Design the frame that holds both wheel drives of a 6 kg robot in line, inside a plastic body. Datum: ground under mid-axle; x right, y forward, z up, mm.
- Gearbox faces at x ±146 on the axle line, z 92.5. Each gearbox is 37 across, its centre 7 off the axle, and takes M3 screws on a 31 circle.
- Outside each gearbox sits a bearing housing: spigot 15.97, four M3 threads on a 27 circle.
- Wheel centres at x ±182.5; up to 130 N upward on one.
- Battery 174 × 80 × 24, 620 g, strapped down.
- Electronics tray on M3 pillars at (±106, 58) and (±106, 152).
- Body: M4 inserts at (±135, 60) and (±120, 150), tops at z 69, up to 1 off in x; 6 mm pin at (0, 66).
- Room: x ±150.5 at the axle, but ±149 below z 74. A recess fills the middle back from y 37, and two bosses on its wall, at (±42, 42), reach y 48.
- 60 a year.

Both gearbox seats must stay in line whatever the plastic body does, so one piece carries them: a channel of 3 mm 5052, laser cut, with both ends bent up. This alloy takes the bend without cracking.

The recess and its bosses keep the deck ahead of y 50, so the uprights reach back past the axle as arms 32 mm high. A wheel load of 130 N, 35 mm outside the sheet, twists an arm with 4.6 N m. In a 3 × 32 strip that is 3 × 4550 / (32 × 3²) = 47 MPa of shear, less than half of what the alloy yields at.

The seats are drilled after bending, so the bend can't shift them off the axle line, though it must still be square: a 16 mm bore for the spigot, and countersunk holes, so that the gearbox lies flat over the housing's screws and the motor's own screws clear the body.

The deck centres on the pin, and 7 mm slots let the M4 screws follow the body's inserts. The bends have no such play: at z 74 they reach x ±148.9, only 0.1 inside the body's flanks, so a body that has shrunk by 1 jams on them. A rounder bend would clear them, but with an outer radius of 10 it would start at x ±139, 0.5 from the slots, and pull them out of shape. So the body's designer is asked to thin the flanks to x ±150.5 from z 69 up, between y 48 and 92, before either piece is made. That leaves the body a wall of 2.5, as it has above z 74, and the bends 1.5 of room at their tops, where they reach x ±149, or 0.5 once the body has shrunk by 1. Windows behind the battery pass its straps; four more under it save about 57 g.

The part in FreeCAD (millimetres):

```python
"""Chassis."""

import math
import FreeCAD as App
import Part
from FreeCAD import Vector

TYRE_D = 185
AXLE_Z = TYRE_D / 2
WHEEL_TURN = 32
MOTOR_X = 146  # the gearbox's face
MOTOR_OFFSET = 7
MOTOR_RING = 31
HOUSING_SPIGOT = 16
HOUSING_SCREW_R = 13.5
CORNER_R = 5
CHASSIS_Z, CHASSIS_T, CHASSIS_Y, CHASSIS_HALF, UPRIGHT_Y, UPRIGHT_Z = 69, 3, (50, 160), 128, 90, (78, 110)
UPRIGHT_TIP, UPRIGHT_R = -16, 4
CHASSIS_SCREWS, CHASSIS_SLOT = [(s * x, y) for x, y in ((135, 60), (120, 150)) for s in (-1, 1)], 7  # the slots take up the tub's shrinkage
CHASSIS_PIN, CHASSIS_PIN_D = (0, 66), 6  # centres the chassis in the tub
PILLARS = [(s * 106, y) for y in (58, 152) for s in (-1, 1)]
BATTERY = (174, 80, 24)
BATTERY_STRAPS = (-44, 44)
BATTERY_Y = CHASSIS_Y[1] - BATTERY[1] / 2
CHASSIS_WINDOWS = [(x, BATTERY_Y, 32, 56) for x in (-66, -22, 22, 66)] + [(x, BATTERY_Y - BATTERY[1] / 2 - 10, 64, 20) for x in BATTERY_STRAPS]
M3_CLEAR = 3.4
M3_SINK = 6.8
M4_CLEAR = 4.5
GAP = 0.3
MOTOR_HOLES = [(MOTOR_OFFSET + MOTOR_RING / 2 * math.cos(math.radians(a)), MOTOR_RING / 2 * math.sin(math.radians(a))) for a in (150, 210, 30, -30, 90, -90)]
MOTOR_SCREWS = MOTOR_HOLES[2:4]
HOUSING_SCREWS = [(HOUSING_SCREW_R * math.cos(math.radians(45 + 90 * k)), HOUSING_SCREW_R * math.sin(math.radians(45 + 90 * k))) for k in range(4)]
CHASSIS_TOP = CHASSIS_Z + CHASSIS_T
X, Y, Z = Vector(1, 0, 0), Vector(0, 1, 0), Vector(0, 0, 1)


def facing(point, way, x_dir):
    """A place whose z points that way."""
    return App.Placement(point, App.Rotation(x_dir, way.cross(x_dir), way, "ZXY"))


def rounded(box, radius, along, where=lambda c: True):
    """The box with its edges along that axis rounded, where the edge's centre fits."""
    edges = [e for e in box.Edges if e.tangentAt(e.FirstParameter).cross(along).Length < 1e-6 and where(e.CenterOfMass)]
    return box.makeFillet(radius, edges)


def slot(x, y):
    r, half = M4_CLEAR / 2, (CHASSIS_SLOT - M4_CLEAR) / 2
    a, b = Vector(x - half, y - r, CHASSIS_Z), Vector(x + half, y - r, CHASSIS_Z)
    c, d = Vector(x + half, y + r, CHASSIS_Z), Vector(x - half, y + r, CHASSIS_Z)
    wire = Part.Wire([
        Part.LineSegment(a, b).toShape(),
        Part.Arc(b, Vector(x + half + r, y, CHASSIS_Z), c).toShape(),
        Part.LineSegment(c, d).toShape(),
        Part.Arc(d, Vector(x - half - r, y, CHASSIS_Z), a).toShape(),
    ])
    return Part.Face(wire).extrude(Z * CHASSIS_T)


def countersunk(point, way):
    """A countersunk M3 hole from its head's face."""
    sink = Part.makeCone(M3_SINK / 2, M3_CLEAR / 2, (M3_SINK - M3_CLEAR) / 2, point, way)
    return sink.fuse(Part.makeCylinder(M3_CLEAR / 2, CHASSIS_T, point, way))


DRIVES = [facing(Vector(s * MOTOR_X, 0, AXLE_Z), X * s, Y) for s in (-1, 1)]
MOTORS = [drive * App.Placement(Vector(), App.Rotation(Z, s * (45 - WHEEL_TURN))) for s, drive in zip((-1, 1), DRIVES)]


def deck_holes():
    holes = []
    for x, y, w, h in CHASSIS_WINDOWS:
        window = Part.makeBox(w, h, CHASSIS_T, Vector(x - w / 2, y - h / 2, CHASSIS_Z))
        holes.append(rounded(window, CORNER_R, Z))
    for x, y in CHASSIS_SCREWS:
        holes.append(slot(x, y))
    for x, y in PILLARS:
        holes.append(Part.makeCylinder(M3_CLEAR / 2, CHASSIS_T, Vector(x, y, CHASSIS_Z)))
    holes.append(Part.makeCylinder(CHASSIS_PIN_D / 2 + GAP, CHASSIS_T, Vector(*CHASSIS_PIN, CHASSIS_Z)))
    return holes


rear, front = CHASSIS_Y
outer, holes = MOTOR_X + CHASSIS_T, deck_holes()

channel = Part.makeBox(2 * outer, UPRIGHT_Y - rear, UPRIGHT_Z[0] - CHASSIS_Z, Vector(-outer, rear, CHASSIS_Z))
channel = rounded(channel, 2 * CHASSIS_T, Y, lambda c: c.z < CHASSIS_TOP)
inside = Part.makeBox(2 * MOTOR_X, UPRIGHT_Y - rear, 100, Vector(-MOTOR_X, rear, CHASSIS_TOP))
channel = channel.cut(rounded(inside, CHASSIS_T, Y, lambda c: c.z < UPRIGHT_Z[0]))

deck = Part.makeBox(2 * CHASSIS_HALF, front - rear, CHASSIS_T, Vector(-CHASSIS_HALF, rear, CHASSIS_Z))
deck = rounded(deck, CORNER_R, Z, lambda c: c.y > (rear + front) / 2)

uprights = []
for x in (-outer, MOTOR_X):
    upright = Part.makeBox(CHASSIS_T, UPRIGHT_Y - UPRIGHT_TIP, UPRIGHT_Z[1] - UPRIGHT_Z[0], Vector(x, UPRIGHT_TIP, UPRIGHT_Z[0]))
    uprights.append(rounded(upright, UPRIGHT_R, X, lambda c: c.y < 0 or c.z > AXLE_Z))

chassis = channel.multiFuse([deck] + uprights).removeSplitter()

for s, drive, motor in zip((-1, 1), DRIVES, MOTORS):
    outward = X * s
    holes.append(Part.makeCylinder(HOUSING_SPIGOT / 2, CHASSIS_T, drive.Base, outward))
    for p in MOTOR_SCREWS:
        holes.append(countersunk(motor.multVec(Vector(*p, CHASSIS_T)), outward * -1))
    for p in HOUSING_SCREWS:
        holes.append(countersunk(drive.multVec(Vector(*p, 0)), outward))

result = chassis.cut(holes).removeSplitter()
Part.show(result)
```
